A mobile robot shows its state by a glowing ledge at each end, and 60 glowing pieces are needed a year. Each lies on the ledge of a plastic cover, held off it by 1.2 mm of foam tape, and an RGB LED strip 350 mm long and 5 mm thick, its back 1.2 mm off the wall behind, shines down on its rear edge; at the wall the strip is 6.4 mm above the ledge. From the upright wall behind, whose face is the datum, the ledge reaches 62 mm out at the middle and about 17 mm at its ends, 212 mm each side, along an arc of 520 mm radius; it falls by 7 degrees on the way out, and its outer edge is rounded by 6 mm. It carries no load, and is wiped clean.

The glow has to spread from a narrow strip over a ledge 424 mm wide and up to 62 mm deep. A clear plate does not do that: light that enters by the top face moves at most 4 x tan 42° = 3.6 mm sideways and leaves below, and a blue one also swallows most of the strip's red. So the plate is cut from colourless opal acrylic, 4 mm thick, which scatters the light and passes every colour; how brightly the front then glows is still to be seen on a first piece. A laser cuts acrylic with a clean edge, so no tool is needed for 60 a year.

Height sets the thickness: 1.2 mm of tape and 4 mm of acrylic make 5.2 mm, just under the strip at 6.4 mm.

The outline repeats the ledge a little smaller. Its front is an arc of 520 mm radius that ends 4 mm inside the ledge's front, and the plate is about 397 mm wide over its rounded tips, 13 mm short of the ledge at each end. The back edge is straight, 350 mm long, and on the sloping ledge it lies 0.6 mm from the wall at its foot and 1.1 mm at its top, so that it sits under the whole strip, which begins at 1.2 mm. All corners are rounded by 3 mm, for the hand that wipes past them.

The part in build123d (millimetres):

```python
"""Light guide. Lies on a cover's ledge and spreads the LED strip's glow over it.

The ledge runs out toward -y, and meets the face of the upright wall behind it at y = -3. The plate's underside is at z = 0.
"""

import math
from build123d import *

SHELL = 3
EDGE_R = 6
NOSE = dict(half=212, chin=111, flare=117, arch=40, depth=65, crown=520, flange=180, screws=(-150, 0, 150))
GUIDE_T = 4  # colourless opal acrylic sheet: a clear one does not spread the light
UP = (0, 0, 1)

root, back, tip = SHELL + 0.5, NOSE["flange"] - 4, NOSE["half"] - 10
front = NOSE["depth"] - EDGE_R + 2
side = front - NOSE["crown"] + math.sqrt(NOSE["crown"] ** 2 - tip**2)
with BuildPart() as part:
    with BuildSketch() as outline:
        with BuildLine():
            ThreePointArc((-tip, -side), (0, -front), (tip, -side))
            Polyline((tip, -side), (back, -root), (-back, -root), (-tip, -side))
        make_face()
        fillet(outline.vertices(), 3)
    extrude(amount=GUIDE_T, dir=UP)

result = part.part
```
